- Keeps a pool robot's motors and electronics dry at 3 m (30 kPa). 20,000 a year.
- Datum: centre of the joint with its cover, z up.
- Cover: 307 x 106 mm, with 3.5 mm screws at x ±25, ±75, ±125, y ±48.5, and x ±149, y ±20. Rubber gasket 3.2 wide, 3 thick, inner outline 280 x 79; squeeze it by a quarter.
- Gearmotor: shaft leaves at -x, z = -55. Pilot 16 mm, four M4 screws at ±24. Outside it, a 22 x 7 mm shaft seal, in line with the pilot. A wedge plate between motor and wall makes up for the wall's draft: it holds the motor's face square to the shaft, at x = -134. The pilot stands 6.5 mm out from that face.
- Pump motor: 66 mm across, hangs at the centre to z = -100. Gearmotor leads pass it along the floor.
- Board: holes at x = 86 ±40.5, y ±27.5, z = -90.
- Drying sachet: 45 x 34 mm, at x = -70.
- Chassis screws from below: (±105, ±24), z = -121.
- Filters stand at y = ±58.
- The cable can pull the cover up with 250 N at x = 66.

At 3 m each long wall carries 0.275 x 0.104 x 30,000 = 860 N, so the box is moulded in glass-filled polypropylene with 3.2 mm walls. Ribs under the flange, at the screws along both long sides, stiffen walls and joint together.

The cavity is 275 x 74 mm at the top. Its flange fits the cover and clears the filters by about 5 mm. The gasket groove is 2.25 mm deep for 25% squeeze. It is 5.2 mm wide, so the rubber fills about four fifths of it and has room to spread.

The shaft seal must run true. One core pin therefore forms both its 22 mm seat and the 16.1 mm bore for the motor's pilot.

Four bosses reach down to the chassis. The cable's pull loads the two nearer ones with about 102 N each. The cover's screws stand outside the gasket, and the holes for feet and board are blind, so none of these opens a leak. Only the four motor screws pass through the wall, and they have flat seats for sealing heads.

A low wall on the floor keeps the leads off the pump motor, and a small frame wedges the sachet.

The part in FreeCAD (millimetres):

```python
"""Motor box. Its joint with the cover, the brief's z = 0, lies at z = 140 here."""

import math
import FreeCAD as App
import Part
from FreeCAD import Vector

wall = 2.8
draft = 0.5
screw_pilot = 3.3
screw_boss = 8.4
small_pilot = 2.8
small_boss = 7.4
pulley_z = 85
floor_z = 16
box_x, box_y, box_z, box_top = 137.5, 37, 33, 140
box_wall, box_draft, flange_w, flange_t = 3.2, 0.7, 16, 4.2
gasket_in = 2.6
gasket_w = 3.2
groove_w, groove_depth = 5.2, 2.25
box_screws = [(x, y) for x in (-125, -75, -25, 25, 75, 125) for y in (-48.5, 48.5)] + [(x, y) for x in (-149, 149) for y in (-20, 20)]
box_feet = [(x, y) for x in (-105, 105) for y in (-24, 24)]
gear_holes = 24
gear_pilot_d = 16
seal_w = 7
gear_seal_d = 22
gear_pad_x, gear_seat_x = 141, 139.5
board_x = 86
board_z = 50
board_hole_x = 40.5
board_hole_y = 27.5
channel_y, channel_l, channel_h = -29.5, 60, 7  # the traction leads pass the pump motor behind this wall
desiccant_x, desiccant_l, desiccant_w = -70, 45, 34


def four(x, y):
    return [(a * x, b * y) for a in (1, -1) for b in (1, -1)]


def slope(angle):
    return math.tan(math.radians(angle))


def peg(d, root, tip):
    """A round boss or core pin along Z, d across at its tip and wider at its root."""
    height = abs(tip - root)
    return Part.makeCone(d / 2 + height * slope(draft), d / 2, height, Vector(0, 0, root), Vector(0, 0, math.copysign(1, tip - root)))


def pilot(d, mouth, floor):
    """A cored hole for a thread-forming screw, a tenth over d at its mouth."""
    return peg(d + 0.1 - 2 * abs(floor - mouth) * slope(draft), mouth, floor)


def outline(length, width, z, radius=0):
    """A centred rectangle at height z, with rounded corners if a radius is given."""
    x, y = length / 2, width / 2
    if not radius:
        return Part.makePolygon([Vector(x, y, z), Vector(-x, y, z), Vector(-x, -y, z), Vector(x, -y, z), Vector(x, y, z)])
    arcs = [Part.makeCircle(radius, Vector(a * (x - radius), b * (y - radius), z), Vector(0, 0, 1), start, start + 90)
            for a, b, start in ((1, 1, 0), (-1, 1, 90), (-1, -1, 180), (1, -1, 270))]
    lines = [Part.makeLine(arcs[i - 1].Vertexes[-1].Point, arcs[i].Vertexes[0].Point) for i in range(4)]
    return Part.Wire([edge for pair in zip(lines, arcs) for edge in pair])


def block(length, width, root, tip, radius=0, taper=draft):
    """A rib or pocket along Z, of that size at its tip and wider at its root."""
    if not taper:
        return Part.Face(outline(length, width, root, radius)).extrude(Vector(0, 0, tip - root))
    grow = abs(tip - root) * slope(taper)
    base = outline(length + 2 * grow, width + 2 * grow, root, radius + grow if radius else 0)
    return Part.makeLoft([base, outline(length, width, tip, radius)], True, True)


def placed(shape, spots, plane):
    """Copies of a feature at each spot of a plane."""
    return [shape.transformed((plane * App.Placement(Vector(x, y, 0), App.Rotation())).toMatrix()) for x, y in spots]


def put(part, shape, spots=((0, 0),), plane=App.Placement()):
    """Adds a feature at each spot of a plane."""
    return part.fuse(placed(shape, spots, plane)).removeSplitter()


def cut(part, shape, spots=((0, 0),), plane=App.Placement()):
    """Takes a feature away at each spot of a plane."""
    return part.cut(placed(shape, spots, plane)).removeSplitter()


def turned(profile):
    """A solid of revolution about Z from (r, z) corners."""
    points = [Vector(r, 0, z) for r, z in profile]
    return Part.Face(Part.makePolygon(points + points[:1])).revolve(Vector(0, 0, 0), Vector(0, 0, 1), 360)


def prism(corners, start, end):
    """A polygon of (y, z) corners, drawn out along X."""
    points = [Vector(start, y, z) for y, z in corners]
    return Part.Face(Part.makePolygon(points + points[:1])).extrude(Vector(end - start, 0, 0))


def box_block(grow, root, tip, taper=0):
    """The rounded plan of the motor box, grown all round; that is its size at the root."""
    less = abs(tip - root) * slope(taper)
    return block(2 * (box_x + grow - less), 2 * (box_y + grow - less), root, tip, 6 + grow - less, taper)


gear_screws = [(y, pulley_z + z) for y, z in four(gear_holes, gear_holes)]
board_posts = [(board_x + x, y) for x, y in four(board_hole_x, board_hole_y)]
left_side = App.Placement(Vector(0, 0, 0), App.Rotation(Vector(0, -1, 0), Vector(0, 0, 1), Vector(-1, 0, 0)))


def sealing_screw_hole():
    return peg(10, gear_pad_x + 1, gear_seat_x).fuse(peg(4.3, gear_pad_x, box_x - 2))


def seal_seat():
    """One core pin forms the seat of the traction seal and the bore that centres the gearmotor's pilot."""
    bore, r, floor = gear_pilot_d / 2 + 0.05, gear_seal_d / 2, gear_pad_x
    return turned([(0, floor - 6), (bore, floor - 6), (bore, floor), (r, floor), (r, floor + seal_w - 0.8), (r + 0.65, floor + seal_w + 0.1),
                   (0, floor + seal_w + 0.1)])


floor = box_z + box_wall
box = box_block(box_wall, box_top, box_z, box_draft)
box = put(box, box_block(flange_w, box_top, box_top - flange_t, 1))
box = cut(box, box_block(0, box_top + 0.01, floor, box_draft))
box = put(box, peg(small_boss, box_top - 1, box_top - 13), box_screws)
box = cut(box, pilot(small_pilot, box_top + 1, box_top - 14), box_screws)
corners = [(box_y + 0.8, floor + 4), (box_y + 4, floor + 4), (box_y + 8.6, box_top - 1), (box_y + 1.5, box_top - 1)]
rib = prism(corners, -3, 3).common(block(1.4, 100, box_top, floor))
ribs = Part.makeCompound([rib, rib.rotated(Vector(0, 0, 0), Vector(0, 0, 1), 180)])
box = put(box, ribs, [(x, 0) for x, y in box_screws if y > box_y])  # ribs against the water's pressure
groove_in, groove_floor = gasket_in - (groove_w - gasket_w) / 2, box_top - groove_depth
box = cut(box, box_block(groove_in + groove_w, box_top + 1, groove_floor).cut(box_block(groove_in, box_top + 1, groove_floor)))
box = put(box, peg(screw_boss, box_z + 1, floor_z + wall), box_feet)
box = cut(box, pilot(screw_pilot, floor_z + 2, box_z + 0.5), box_feet)
box = put(box, peg(6.4, floor - 1, board_z), board_posts)
pocket = block(desiccant_l - 1.6, desiccant_w - 1.6, floor + 9, floor - 2, 3.2)  # the desiccant is wedged in here
box = put(box, block(desiccant_l + 2.4, desiccant_w + 2.4, floor - 1, floor + 8, 5.2).cut(pocket), [(desiccant_x, 0)])
box = cut(box, pilot(2.3, board_z + 1, floor + 1), board_posts)
box = put(box, peg(gear_seal_d + 2 * box_wall, box_x + 1, gear_pad_x + seal_w), [(0, pulley_z)], left_side)
box = cut(box, sealing_screw_hole(), gear_screws, left_side)
box = cut(box, seal_seat(), [(0, pulley_z)], left_side)
box = put(box, block(channel_l, 1.6, floor - 1, floor + channel_h), [(0, channel_y)])

result = box
Part.show(result)
```
